On a robotic mower, the gap between right drive wheel and rear skirt must be closed, so that a shoe cannot reach the blades from the side. Datum: lawn under the axle's middle; X forward, Y left, Z up, mm.

- Hangs on the chassis underside, z 112, which reaches out to y −111; two 4.2 screws at (−135, −86) and (−226, −86).
- Blades sweep radius 90 about (−165, 0), with the disc below z 90.
- Drive wheel: radius 102 about x 0, z 102.
- Skirt starts at x −252.
- Shell edge above at z 116; its side runs from y −177 at x −113 to y −172 at x −248.
- Keep 45 clear of the lawn.
- Grounding on a kerb puts 45 N, half the mower's weight, up into its lower edge.
- Wet grass, sun; 60,000 a year.

The kerb load decides the wall. The guard is a 3 mm plate under the chassis with a side wall hanging from its outer edge, so 45 N acts about 62 mm outside the chassis. Over 132 mm of plate that gives 45 × 62 / (132 × 3² / 6) = 14 MPa if the plate bears it alone, which polypropylene stands. But with a modulus of 1300 MPa the outer edge would then rise 45 × 62³ / (3 × 1300 × 132 × 3³ / 12) = 9 mm, and the shell's edge lies only 4 mm above it. The front wall, still 48 mm deep at the chassis edge, stiffens the front end, but toward the rear the guard comes to rest on the shell. That holds the plate to 14 × 4 / 9 = 6 MPa. A kerb under the rear end puts most of its load on the shell's edge, which must therefore stand the whole 45 N. It is moulded in one piece, as plate, side wall and front wall meet in one corner.

The side wall follows the shell's line and ends 49 mm above the lawn. The front wall closes the gap behind the wheel, 11 mm clear of the lugs. Its inner part is cut away on a slant, which leaves the blades' sweep free. Inside and rear stay open, so grass falls out and the mould needs no slide. The rear edge leans 3.5 degrees, so that the mould's halves shut there without rubbing.

The part in FreeCAD (millimetres):

```python
"""Right blade guard."""

import math
import FreeCAD as App
import Part
from FreeCAD import Vector

TUB_WALL = 3
SHUT_OFF = 3.5                   # lean of the edges on which a mould's halves shut
CLEARANCE_Z = 50                 # lowest edge of the body
LARGE_CLEAR = 4.7                # thread-forming, for the chassis
BAND_Z = 130
SHELL_DRAFT = 2.0
SIDE_FRONT = (118, 184)
SIDE_REAR = (-388, 167)
DECK_Z = 112
GUARD, GUARD_SCREWS = (-113, -248, 66), [(-135, 86), (-226, 86)]   # front x, rear x, inner y


def slope(degrees):
    return math.tan(math.radians(degrees))


def outline(corners, z, inset=0.0):
    """The lines and arcs round counterclockwise corners (x, y, radius), moved in by inset."""
    points = [Vector(x, y, z) for x, y, _ in corners]
    bends = []
    for k, (point, (_, _, radius)) in enumerate(zip(points, corners)):
        before = (point - points[k - 1]).normalize()
        after = (points[(k + 1) % len(points)] - point).normalize()
        turn = before.getAngle(after)
        inward = (after - before).normalize()
        point = point + inward * (inset / math.cos(turn / 2))
        radius = radius and max(radius - inset, 0.4)
        reach = radius * math.tan(turn / 2)
        crown = point + inward * (radius / math.cos(turn / 2) - radius)
        bends.append((point - before * reach, crown, point + after * reach, radius))
    edges = []
    for (start, crown, end, radius), following in zip(bends, bends[1:] + bends[:1]):
        if radius:
            edges.append(Part.Arc(start, crown, end).toShape())
        edges.append(Part.LineSegment(end, following[0]).toShape())
    return Part.Wire(edges)


def prism(points, direction):
    return Part.Face(Part.makePolygon(points + points[:1])).extrude(direction)


def side_point(u, v):
    """A point on the flat side wall of the shell: u is x and v is z, both nearly."""
    (x0, y0), (x1, y1) = SIDE_FRONT, SIDE_REAR
    yaw = (y0 - y1) / (x0 - x1)
    origin = Vector(0, y0 - yaw * x0 + BAND_Z * slope(SHELL_DRAFT), 0)
    along = Vector(1, yaw, 0).normalize()
    normal = Vector(yaw, -1, -slope(SHELL_DRAFT)).normalize()
    return origin + along * u + normal.cross(along) * v


def guard_form(inset=0.0):
    front, rear, inner = GUARD
    rear -= 10 * inset
    inner -= 10 * inset
    y_at = lambda x: side_point(x, DECK_Z).y - 0.8
    plan = [(front, y_at(front), 4), (rear, y_at(rear), 0), (rear, inner, 0), (front, inner, 0)]
    foot, tip = DECK_Z - inset, CLEARANCE_Z - 1 - inset
    top = outline(plan, foot, inset)
    bottom = outline(plan, tip, inset - (foot - tip) * slope(1.2))
    return Part.makeLoft([bottom, top], True, True)


def guard_opening():
    front, _, inner = GUARD
    profile = [(inner - 40, DECK_Z - TUB_WALL), (inner + 30, DECK_Z - TUB_WALL), (inner + 58, 20), (inner - 40, 20)]
    return prism([Vector(front - 10, y, z) for y, z in profile], Vector(40, 0, 0))


def guard_end():
    """What lies behind the guard's leaning rear edge."""
    rear = GUARD[1] - 1
    edge = [(rear + (z - CLEARANCE_Z) * slope(SHUT_OFF), z) for z in (20, 130)]
    profile = [*edge, (rear - 60, 130), (rear - 60, 20)]
    return prism([Vector(x, 0, z) for x, z in profile], Vector(0, 220, 0))


def make_left_blade_guard():
    """Closes the side between wheel and skirt against a foot."""
    guard = guard_form().cut(guard_form(TUB_WALL))
    guard = guard.cut(guard_opening()).cut(guard_end())
    for x, y in GUARD_SCREWS:
        guard = guard.cut(Part.makeCylinder(LARGE_CLEAR / 2, 5, Vector(x, y, DECK_Z - 4)))
    return guard.removeSplitter()


result = make_left_blade_guard().mirror(Vector(0, 0, 0), Vector(0, 1, 0))
Part.show(result)
```
